Beneath a tracked robot is a service opening through which fitters take out the drive motors. It needs a cover. Datum: the opening's middle.

- The opening is 410 mm long and 224 mm wide, in flat 2 mm steel sheet.
- Twelve M5 clinch nuts surround it: at ±121 mm across there are five each, at 0, ±107 and ±214 mm along. Two more are on the centre line, at ±214 mm.
- Drain holes of 8 mm must stay open. Their centres are 230 mm ahead and 260 mm behind, 120 mm to each side.
- The robot needs 60 mm of ground clearance, and the sheet's underside is 78 mm up.
- Mud, splashes and the odd stone.
- One fitter, lying under the raised robot, holds it up while he starts the screws.
- 20 a year.

The fitter holds this overhead with one hand, so weight counts. At 446 × 260 × 2 mm it weighs about 0.6 kg in aluminium, against 1.8 kg in steel. I take 5052, laser-cut flat and coated against the mud.

A flat plate also keeps the ground clearance: it takes 2 mm, and low screw heads about 3 mm more, which leaves 73 mm.

It laps 18 mm over the opening all round, with the screws in the middle of that lap. The front edge then ends at 223 mm, 3 mm short of the drain holes. The twelve screw holes are 5.5 mm, so the screws still start if a nut sits slightly off. The corners are rounded to 8 mm.

There is no gasket. The cover keeps out stones and most of the splash, but some water may creep in. The drains don't empty the opening, since the cover's top lies 2 mm below the sheet's upper face: up to 0.18 litres would stand there on a cover without holes. So it has four 8 mm drains of its own, at ±190 mm along and ±95 mm across, one near each corner for whichever way the robot leans. Grit under 8 mm can come up through them, as it can through the sheet's drains.

The part in CadQuery (millimetres):

```python
"""Belly hatch. X points ahead, the opening's middle lies at X = 35, and Z = 0 is the plate's underside."""

import cadquery as cq

CLEAR = {2: 2.4, 2.5: 2.9, 3: 3.4, 4: 4.5, 5: 5.5, 6: 6.6, 8: 9, 10: 11, 12: 12.5}
BELLY_T = 2
BELLY_HATCH, BELLY_HATCH_X, BELLY_SCREW_ROWS = (410, 224), 35, 5
DOOR_LAP = 18
HATCH_DRAINS, DRAIN_D = (380, 190), 8  # from middle to middle, along and across


def belly_screws():
    """A row along each side of the hatch, and one screw in the middle of each end."""
    (length, width), last = (size + DOOR_LAP for size in BELLY_HATCH), BELLY_SCREW_ROWS - 1
    return [(BELLY_HATCH_X + length * (k / last - 0.5), way * width / 2) for k in range(BELLY_SCREW_ROWS) for way in (-1, 0, 1) if way or k in (0, last)]


def make_belly_hatch():
    length, width = (size + 2 * DOOR_LAP for size in BELLY_HATCH)
    plate = (
        cq.Workplane("XY")
        .center(BELLY_HATCH_X, 0)
        .rect(length, width)
        .extrude(BELLY_T)
        .edges("|Z")
        .fillet(8)
    )
    screws = cq.Workplane("XY").pushPoints(belly_screws()).circle(CLEAR[5] / 2).extrude(BELLY_T)
    # they empty the opening, which lies lower than the belly's drains
    drains = (
        cq.Workplane("XY")
        .center(BELLY_HATCH_X, 0)
        .rarray(*HATCH_DRAINS, 2, 2)
        .circle(DRAIN_D / 2)
        .extrude(BELLY_T)
    )
    return plate.cut(screws).cut(drains)


result = make_belly_hatch()
```
